One of the loose parts in a robot assembly exercise is a small bracket made of a block and a flat side piece. This note is for the side piece.

It stands on its long edge in a tray with walls 10 mm high. A gripper with pads 16 mm wide takes it by its two faces, so at least 20 mm must show above the tray. The gripper squeezes with about 12 N.

The block is 8 thick, 28 deep and 35 high, and stands against one end of the piece. Measured from that end and the tray floor, its M3 thread is at (4, 17.5), 4.8 deep.

Laid flat under a camera, the piece should offer students several shapes of opening to recognise, and two ends that differ. 100 a year.

With so many openings in a flat part, laser cutting is the obvious choice: each extra hole costs seconds and no tool. I use 2 mm 5052 sheet, which 12 N from the gripper won't bend.

The height is 35 mm, level with the block, so 25 mm shows above the tray wall for the pads. The length is 72.

One end is square, for the block, with a 3.4 mm hole for its M3 screw. The other is a full half round, so the camera can tell them apart. The round end has a 15 mm eye with four 2.5 mm holes about it. The middle has one slot of 11 x 6 and four of 7 x 2.2, and four more small holes lie near the long edges.

The part in FreeCAD (millimetres):

```python
"""Kit cheek. Lies in its own xy plane, from x = 0 along the floor."""

import math

import FreeCAD as App
import Part
from FreeCAD import Vector

CLEAR = {2: 2.4, 2.5: 2.9, 3: 3.4, 4: 4.5, 5: 5.5, 6: 6.6}  # ISO 273 medium
KIT_SHEET = 2
CHEEK_L = 72
CHEEK_H = 35
BLOCK_T = 8
CHEEK_HOLES = [(x, y) for x in (14, 40) for y in (3.5, CHEEK_H - 3.5)]


def hole(x, y, radius):
    return Part.makeCylinder(radius, KIT_SHEET + 2, Vector(x, y, -1))


def slot(x, y, length, width):
    r = width / 2
    d = length / 2 - r
    a = Vector(x - d, y - r, -1)
    b = Vector(x + d, y - r, -1)
    c = Vector(x + d, y + r, -1)
    e = Vector(x - d, y + r, -1)
    wire = Part.Wire([
        Part.LineSegment(a, b).toShape(),
        Part.Arc(b, Vector(x + d + r, y, -1), c).toShape(),
        Part.LineSegment(c, e).toShape(),
        Part.Arc(e, Vector(x - d - r, y, -1), a).toShape(),
    ])
    return Part.Face(wire).extrude(Vector(0, 0, KIT_SHEET + 2))


eye = (CHEEK_L - CHEEK_H / 2, CHEEK_H / 2)

p1 = Vector(0, 0, 0)
p2 = Vector(eye[0], 0, 0)
p3 = Vector(eye[0], CHEEK_H, 0)
p4 = Vector(0, CHEEK_H, 0)
outline = Part.Wire([
    Part.LineSegment(p1, p2).toShape(),
    Part.Arc(p2, Vector(CHEEK_L, eye[1], 0), p3).toShape(),
    Part.LineSegment(p3, p4).toShape(),
    Part.LineSegment(p4, p1).toShape(),
])
cheek = Part.Face(outline).extrude(Vector(0, 0, KIT_SHEET))

cuts = [hole(eye[0], eye[1], 7.5)]
for angle in (45, 135, 225, 315):
    a = math.radians(angle)
    cuts.append(hole(eye[0] + 12 * math.cos(a), eye[1] + 12 * math.sin(a), 1.25))

cuts.append(slot(26, CHEEK_H / 2, 11, 6))
for dx in (-7.5, 7.5):
    for dy in (-7.5, 7.5):
        cuts.append(slot(26 + dx, CHEEK_H / 2 + dy, 7, 2.2))

for x, y in CHEEK_HOLES:
    cuts.append(hole(x, y, 1.25))
cuts.append(hole(BLOCK_T / 2, CHEEK_H / 2, CLEAR[3] / 2))

result = cheek.cut(cuts)
Part.show(result)
```
